A reacher's jaw must open by itself and keep its pull cord taut. This spring does both.

- It works round the jaw's pivot, which is the datum. The jaw's hub there is 8.2 mm in diameter, inside a round space of 12.4 mm diameter and 5.8 mm width.
- One end pushes on the floor of a channel, 9.8 mm below the axis. The floor is free for 30 mm toward the jaw's tip.
- The other end holds a peg on the jaw, 2.7 mm in diameter, 7.6 mm toward the tip and 5 mm above the axis when the jaw is shut.
- The jaw swings 47° between shut and open.
- Torque: at least 35 N·mm open, so that the cord stays taut; at most 90 N·mm shut, since the user's fingers work against it.
- Wet floors and rain; many closings a day.
- Quantity: 50,000 a year.

The torque may rise at most 2.6 times over 47°, so the spring must be wound well beyond that swing. A torsion spring with 110° of wind when the jaw is shut keeps 63° when it is open.

Stainless 301 wire of 0.9 mm, in 4.5 turns of 10 mm mean diameter, fits the space. Its torque when shut is E d⁴ θ / (64 D n) = 190,000 x 0.656 x 1.92 / (64 x 10 x 4.8) = 78 N·mm, counting the legs as 0.3 of a turn. Open, it is about 45 N·mm. With the jaw shut the wire sees about 1,200 MPa; its life is to be tested.

Closing the jaw winds the coil tighter. Even then its inside is 9.1 mm, clear of the 8.2 mm hub.

A straight leg, 18 mm long, reaches down to the channel's floor. The other leg is 6 mm long and bends round the peg in a hook, so it can't slip off.

The model shows the spring as fitted, with the jaw shut. Made to that shape, it would have no torque there. It must be made with the hooked leg 110° further open, which leaves 4.2 turns of about 10.7 mm mean diameter.

The model, in CadQuery:

```python
"""Jaw spring as fitted with the jaw shut, wound up by 110 degrees; this is not its free shape."""

from math import asin, atan2, cos, degrees, hypot, radians, sin
import cadquery as cq

CHANNEL_WALL = 1.2
JAW_PIVOT = (95, 11)
WIRE_D, HOOK_ANGLE, HOOK_L = 0.9, 81, 6.5
COIL_R = 5
COILS = 4
COIL_PITCH = 0.95
FLOOR_LEG, JAW_LEG, JAW_LEG_DIP, HOOK_R = 18, 6, 15, 1.8
JAW_FLOOR = JAW_PIVOT[1] - CHANNEL_WALL
FLOOR_LEG_DIP = degrees(asin((JAW_FLOOR - WIRE_D / 2) / hypot(FLOOR_LEG, COIL_R)) - atan2(COIL_R, FLOOR_LEG))
COIL_ANGLE = 360 * COILS + 180 + JAW_LEG_DIP - FLOOR_LEG_DIP


def polar(length, angle):
    return cq.Vector(length * cos(radians(angle)), length * sin(radians(angle)), 0)


def spring_path():
    """From the tip on the channel floor, round the hub, under the jaw's seat and up its front."""
    helix = cq.Wire.makeHelix(COIL_PITCH, COIL_PITCH * COIL_ANGLE / 360, COIL_R)
    coil = helix.Edges()[0].rotate(cq.Vector(0, 0, 0), cq.Vector(0, 0, 1), FLOOR_LEG_DIP - 90)
    coil_start, coil_end = coil.startPoint(), coil.endPoint()
    leg_end = coil_end - polar(JAW_LEG, JAW_LEG_DIP)
    hook_end = leg_end - polar(2 * HOOK_R * sin(radians(HOOK_ANGLE / 2)), JAW_LEG_DIP - HOOK_ANGLE / 2)
    return cq.Wire.assembleEdges(
        [
            cq.Edge.makeLine(coil_start - polar(FLOOR_LEG, FLOOR_LEG_DIP), coil_start),
            coil,
            cq.Edge.makeLine(coil_end, leg_end),
            cq.Edge.makeTangentArc(leg_end, polar(-1, JAW_LEG_DIP), hook_end),
            cq.Edge.makeLine(hook_end, hook_end - polar(HOOK_L, JAW_LEG_DIP - HOOK_ANGLE)),
        ]
    )


path = spring_path()
tip = polar(COIL_R, FLOOR_LEG_DIP - 90) - polar(FLOOR_LEG, FLOOR_LEG_DIP)
result = (
    cq.Workplane(cq.Plane(origin=tip, normal=polar(1, FLOOR_LEG_DIP)))
    .circle(WIRE_D / 2)
    .sweep(path, transition="transformed")
)
```
